Background: a hobby servo nods a robot's head through one pair of gears. The gear on the servo is to be designed.

- It drives a segment of module 1.5, 20 degrees, cut on a 48-tooth circle, at a centre distance of 54 mm. The segment's teeth start level with the horn's face and run outward from it.
- The servo's disc horn is 20 across and 3.5 thick, with two M3 threads 14 apart. The head of its centre screw is 5.4 across and stands 1.5 proud.
- The head's side plate turns 15 beyond the horn's face, behind a cap that unscrews. It has a 42 hole, which with the head level is centred 64 from the segment's axis, on the line to the horn's.
- Torque at stall: 2 N m, either way. Travel: 60 degrees.
- The gear must come off without removing the servo.
- 20 robots a year, one each.

A 54 mm centre distance leaves a pitch radius of 18, which is 24 teeth at module 1.5. I print the gear in PETG, flat and solid, so that the teeth bend along the layers. At stall they carry 2 / 0.018 = 111 N, or roughly 25 MPa over 9 mm of face.

The gear reaches 9 beyond the horn. The two screw heads add 1.7, which leaves 4.3 to the turning plate.

A recess of 20.2, 2 deep, drops over the horn and centres the gear, so the screws need not locate it. About 6 mm of material remains between recess and tooth roots. The recess faces up in the printer and needs no support.

A 6.5 bore clears the head of the horn's own screw. Two M3 x 12 screws go in from the outer side. With the cap off and the head level they come out through the plate's hole. The gear, 39 across, then slides 3.5 outward to clear the horn and its screw, shifts 10 to the middle of the hole and follows them, so it comes off with the servo in place. The full ring of teeth fits either way round.

CAD program (CadQuery, mm):

```python
"""Pinion. z = 0 is the floor of the recess that centres it on the horn."""

import math
import cadquery as cq

GEAR_MODULE = 1.5
PINION_TEETH = 24
BACKLASH = 0.4
PINION_W = 9
PILOT_PLAY = 0.2  # on diameter; the servo, the housing of the segment's bearing, the pinion and the segment each sit in such a pilot; together they shift 0.4, and the mesh binds at 0.55
HORN_D = 20
HORN_PITCH = 14
HORN_PILOT = 2
PINION_BORE = 6.5
SIDES = (-1, 1)


def sin(angle):
    return math.sin(math.radians(angle))


def cos(angle):
    return math.cos(math.radians(angle))


def gear_outline(plane, teeth):
    """Involute teeth of 20 degrees, centred on +x."""
    pitch_r = GEAR_MODULE * teeth / 2
    base_r, root_r, tip_r = pitch_r * cos(20), pitch_r - 1.25 * GEAR_MODULE, pitch_r + GEAR_MODULE
    involute = lambda r: math.degrees(math.tan(a := math.acos(min(base_r / r, 1))) - a)
    half = lambda r: 90 / teeth - math.degrees(BACKLASH / 4 / pitch_r) + involute(pitch_r) - involute(r)
    polar = lambda r, angle: (r * cos(angle), r * sin(angle))
    middles = [(k - (teeth - 1) / 2) * 360 / teeth for k in range(teeth)]
    gear = plane.moveTo(*polar(root_r, middles[0] - half(root_r)))
    for middle in middles:
        if middle != middles[0]:
            gear = gear.lineTo(*polar(root_r, middle - half(root_r)))
        gear = (
            gear.threePointArc(polar(pitch_r, middle - half(pitch_r)), polar(tip_r, middle - half(tip_r)))
            .lineTo(*polar(tip_r, middle + half(tip_r)))
            .threePointArc(polar(pitch_r, middle + half(pitch_r)), polar(root_r, middle + half(root_r)))
        )
    return gear.close()


HORN_HOLES = [(s * HORN_PITCH / 2, 0) for s in SIDES]

pinion = (
    gear_outline(cq.Workplane("XY").workplane(offset=-HORN_PILOT), PINION_TEETH)
    .extrude(HORN_PILOT + PINION_W)
    .faces("<Z").workplane(origin=(0, 0, 0))
    .circle((HORN_D + PILOT_PLAY) / 2)
    .cutBlind(-HORN_PILOT)
    .faces(">Z").workplane(origin=(0, 0, 0))
    .hole(PINION_BORE)
    .faces(">Z").workplane(origin=(0, 0, 0))
    .pushPoints(HORN_HOLES)
    .hole(3.4)
)

result = pinion
```
